- Job: carry a ball bearing insert above a flat machine frame and let it line up with its shaft.
- Datum: the insert's centre, 42.9 mm above the frame.
- Insert: 62 mm sphere, 19 mm wide. Its 40.5 mm inner ring reaches 22.2 mm to the front and 15.9 mm to the rear. It tilts 2° each way, must not creep under 0.15 N m of seal drag, and comes out at the rear while the block stays bolted down.
- Grease enters the insert by a 1.5 mm hole, 5 mm in front of centre, at any angle round the shaft.
- Grease nipple: M6 x 1 taper thread. With its cap it stands 11.8 mm above a flat for a 9.5 mm ring.
- Frame: two M14 bolts 121 mm apart, 28 mm washers, 30 kN each.
- Load: 11.43 kN downward, 0.5 kN along the shaft.
- Room: 175 mm long, 50 mm along the shaft, 95 mm high.
- 200,000 a year.

The shape is hollow and rounded and the volume high, so I sand cast it in iron, parted in the ball plane so that both faces draw. Cores form the foot pockets, bolt slots and washer faces.

The seat is bored to 61.99 mm, 0.01 mm tight on the insert, so friction stops creep but still allows a swivel. A bore this size usually varies by 0.03 mm, so seats and inserts are gauged and paired in 0.005 mm grades, and each seat grips its insert. Two slots 22 mm wide let the 19 mm insert in edgewise from the rear. They end at the ball plane and leave the front half of the seat whole.

A 4 mm groove round the seat feeds the 1.5 mm hole. The 1.25 mm to spare each way covers 2.3° of tilt.

An upright nipple would bring the height to 93.7 mm. At 41° from the top, its cap reaches 84 mm.

Each foot has an 8 mm roof over a 27 × 24 mm pocket, shorter and narrower than the 28 mm washer is wide. The web between the feet stays 1 mm off the frame, so only the feet are milled.

CAD program (CadQuery, mm):

```python
"""Housing. The origin lies on the frame, straight below the insert's centre; the front is toward -Y."""

import cadquery as cq
from math import cos, radians, sin, sqrt, tan

AXIS_H = 42.9
BOLT_CENTRES, SLOT_L, SLOT_W = 121, 22, 17
LENGTH, FOOT_L, FOOT_W, FOOT_H = 159, 51, 42, 13
FOOT_CORNER, FOOT_EDGE = 3, 1.2
PAD_L, PAD_H = 155, 16
BOLT_FACE_X, BOLT_FACE_L, BOLT_FACE_W, BOLT_FACE_H = 60, 33, 29, 15.5  # flat for an M14 washer, ISO 7089
BODY_W, BODY_LEAN = 31, 2  # width at the floor; both faces lean in
ARCH_R, ARCH_FLARE, ARCH_DRAFT = 39.5, 2, 4.5
ARCH_ROOT, BODY_EDGE, BODY_ROOT = 3, 1.8, 1
RELIEF_H, BELLY_BLEND = 5, 20
SEAM_H, SEAM_W = 0.3, 5
SOLE_STOCK = 2.5  # milled off the casting
WEB_W, WEB_LIFT, WEB_EDGE = 13, 1, 1.2
RECESS_D, RECESS_DRAFT, RECESS_ROOT, RECESS_EDGE = 66.5, 12, 1.5, 0.6
DRAFT = 1.5
POCKET_L, POCKET_W, POCKET_H, POCKET_VAULT, POCKET_R = 27, 24, 7.5, 7, 3  # hollow under each foot, vaulted and smaller than the washer
SEAT_W = 18
SEAT_MOUTH_D = 60.5  # at the rear, where the boring bar enters
SEAT_TIGHT = 0.01
LOADING_W, LOADING_D, LOADING_CORNER = 22, 65, 2
GREASE_OFFSET = 5  # groove and grease hole lie this far before the ball plane
GROOVE_W = 4
GROOVE_D = 64
PORT_ANGLE, PORT_OFFSET, PORT_R = 41, 3, 39
PORT_FACE_D = 12  # levels the seam for the drill and the cap's ring, and bears no load
SPHERE_D = 62
SEAT_D = SPHERE_D - SEAT_TIGHT
SHOULDER_D = 52
THREAD_D = 6
NIPPLE_H = 10
INSERT = cq.Plane(cq.Location((0, 0, AXIS_H), (90, 0, 0)))  # z along the shaft, toward the front
PORT = cq.Plane(
    cq.Location((0, -PORT_OFFSET, AXIS_H), (0, PORT_ANGLE, 0)) * cq.Location((0, 0, PORT_R))
)


def arch_outline(depth):
    """Arch and belly, at a depth before the ball plane."""
    inset = depth * tan(radians(ARCH_DRAFT))
    flare = radians(ARCH_FLARE)
    r = ARCH_R - inset
    floor = RELIEF_H + inset
    flank_x = r / cos(flare) + (AXIS_H - floor) * tan(flare)
    shoulder_x, shoulder_z = r * cos(flare), AXIS_H + r * sin(flare)
    blend_drop = AXIS_H - RELIEF_H + BELLY_BLEND
    blend_x = sqrt((ARCH_R + BELLY_BLEND) ** 2 - blend_drop**2)
    share = r / (ARCH_R + BELLY_BLEND)
    belly_x, belly_z = blend_x * share, AXIS_H - blend_drop * share
    return (
        cq.Workplane("XZ", origin=(0, -depth, 0))
        .moveTo(blend_x, floor)
        .lineTo(flank_x, floor)
        .lineTo(shoulder_x, shoulder_z)
        .threePointArc((0, AXIS_H + r), (-shoulder_x, shoulder_z))
        .lineTo(-flank_x, floor)
        .lineTo(-blend_x, floor)
        .tangentArcPoint((-belly_x, belly_z), relative=False)
        .threePointArc((0, AXIS_H - r), (belly_x, belly_z))
        .tangentArcPoint((blend_x, floor), relative=False)
        .close()
        .val()
    )


def make_casting():
    """The housing's outer form, parted in the ball plane."""
    arch = cq.Solid.makeLoft([arch_outline(0), arch_outline(BODY_W / 2)], True)
    pads = (  # bolt pads
        cq.Workplane("XZ", origin=(0, 0, PAD_H * 3 / 4))
        .rect(LENGTH, PAD_H / 2)
        .extrude(BODY_W / 2, taper=DRAFT)
    )
    # leaning faces and round pad ends
    body = cq.Workplane("XY").slot2D(PAD_L, BODY_W).extrude(2 * AXIS_H, taper=BODY_LEAN)
    casting = cq.Workplane(obj=arch).union(pads).intersect(body, clean=True)
    casting = (
        casting.edges()
        .filter(lambda e: PAD_H - 1 < e.Center().z < PAD_H and abs(e.tangentAt(0.5).y) > 0.9)
        .fillet(ARCH_ROOT)
    )
    casting = (
        casting.edges()
        .filter(lambda e: e.positionAt(0.5).y < -BODY_W / 3)
        .filter(lambda e: e.positionAt(0.5).z > FOOT_H or abs(e.positionAt(0.5).x) < ARCH_R / 2)
        .fillet(BODY_EDGE)
    )

    web = (  # web between the feet
        cq.Workplane("XZ", origin=(0, 0, WEB_LIFT + RELIEF_H / 2))
        .rect(RECESS_D, RELIEF_H)
        .extrude(WEB_W / 2, taper=DRAFT)
    )
    casting = (
        casting.union(web)
        .edges()
        .filter(lambda e: abs(e.Center().y + WEB_W / 2) < 0.01 and abs(e.Center().x) < 1)
        .fillet(WEB_EDGE)
    )

    feet = (
        cq.Workplane("XZ", origin=(0, 0, (FOOT_H - SOLE_STOCK) / 2))
        .rarray(LENGTH - FOOT_L, 1, 2, 1)
        .rect(FOOT_L, FOOT_H + SOLE_STOCK)
        .extrude(FOOT_W / 2, taper=DRAFT)
        .faces("<Y")
        .edges("|Z")
        .fillet(FOOT_CORNER)
    )
    feet = (
        feet.edges()
        .filter(lambda e: e.Center().y < -1 and e.Center().z > FOOT_H - 1)
        .fillet(FOOT_EDGE)
    )
    casting = (
        casting.union(feet)
        .edges()
        .filter(lambda e: FOOT_H - 0.5 < e.Center().z < FOOT_H)
        .filter(lambda e: -BODY_W / 2 < e.Center().y < -1)
        .filter(lambda e: ARCH_R < abs(e.Center().x) < PAD_L / 2)
        .fillet(BODY_ROOT)
    )

    # parting seam along the crown
    seam = cq.Solid.makeCone(ARCH_R + SEAM_H, ARCH_R - SEAM_H, SEAM_W / 2).moved(INSERT.location)
    flare = BODY_W * tan(radians(RECESS_DRAFT))
    recess = (
        cq.Workplane("XY", origin=(0, -SEAT_W / 2, AXIS_H))
        .polyline([(0, 0), (0, -BODY_W), (RECESS_D / 2 + flare, -BODY_W), (RECESS_D / 2, 0)])
        .close()
        .revolve(360, (0, 0, 0), (0, 1, 0))
        .faces(">Y")
        .edges()
        .fillet(RECESS_ROOT)
    )
    casting = (
        casting.union(seam)
        .cut(recess)
        .edges("%ELLIPSE")
        .filter(lambda e: abs(e.Center().x) < RECESS_D / 2 and e.Center().z > FOOT_H)
        .fillet(RECESS_EDGE)
    )
    return casting.union(casting.mirror("XZ"))


def make_bolt_face(height):
    """What lies over the right bolt's flat face, or under it if the height is negative."""
    return (
        cq.Workplane("XY", origin=(BOLT_FACE_X, 0, BOLT_FACE_H))
        .slot2D(BOLT_FACE_L, BOLT_FACE_W)
        .extrude(height)
    )


def make_foot_hollow():
    """The pocket under the right foot, the slot for an M14 bolt, and the room over its flat face."""
    pocket = (
        cq.Workplane("XY", origin=(BOLT_CENTRES / 2, 0, 0))
        .box(POCKET_L, POCKET_W, 2 * POCKET_H)
        .edges("|X")
        .fillet(POCKET_VAULT)
        .faces("|X")
        .edges()
        .fillet(POCKET_R)
    )
    slot = (
        cq.Workplane("XY", origin=(BOLT_CENTRES / 2, 0, 0))
        .slot2D(SLOT_L, SLOT_W)
        .extrude(PAD_H)
    )
    return pocket.union(slot).union(make_bolt_face(BODY_EDGE))


def loading_outline(depth):
    """The loading slots' outline, at a depth behind the ball plane."""
    growth = depth * tan(radians(DRAFT))
    corner_r = LOADING_D / 2 - LOADING_CORNER
    corner_z = LOADING_W / 2 - LOADING_CORNER
    x, z = sqrt(corner_r**2 - corner_z**2), LOADING_W / 2 + growth
    share = (LOADING_D / 2 + growth) / corner_r
    end_x, end_z = x * share, corner_z * share
    return (
        cq.Workplane("XZ", origin=(0, depth, AXIS_H))
        .moveTo(-x, z)
        .lineTo(x, z)
        .tangentArcPoint((end_x, end_z), relative=False)
        .tangentArcPoint((end_x, -end_z), relative=False)
        .tangentArcPoint((x, -z), relative=False)
        .lineTo(-x, -z)
        .tangentArcPoint((-end_x, -end_z), relative=False)
        .tangentArcPoint((-end_x, end_z), relative=False)
        .tangentArcPoint((-x, z), relative=False)
        .close()
        .val()
    )


def make_loading_slots():
    """The way by which the insert enters edgewise from the rear."""
    slots = cq.Solid.makeLoft([loading_outline(0), loading_outline(BODY_W / 2)], True)
    return cq.Workplane(obj=slots).faces("<Y").edges().fillet(RECESS_ROOT)


sole = cq.Workplane("XY").rect(2 * LENGTH, 2 * FOOT_W).extrude(-2 * SOLE_STOCK)
housing = make_casting().cut(sole)

boss, hollow = make_bolt_face(-BODY_EDGE), make_foot_hollow()
for angle in (0, 180):
    housing = housing.union(boss.rotate((0, 0, 0), (0, 0, 1), angle))
    housing = housing.cut(hollow.rotate((0, 0, 0), (0, 0, 1), angle))

housing = (
    housing.cut(cq.Workplane(INSERT).sphere(SEAT_D / 2))
    .cut(cq.Workplane(INSERT).circle(SEAT_MOUTH_D / 2).extrude(-SEAT_W))
    .cut(
        cq.Workplane(INSERT)
        .workplane(offset=GREASE_OFFSET - GROOVE_W / 2)
        .circle(GROOVE_D / 2)
        .extrude(GROOVE_W)
    )
    .cut(make_loading_slots())
    .cut(cq.Workplane(PORT).circle(PORT_FACE_D / 2).extrude(NIPPLE_H))
    .cut(cq.Workplane(PORT).circle(THREAD_D / 2).extrude(SHOULDER_D / 2 - PORT_R))
)

result = housing
```
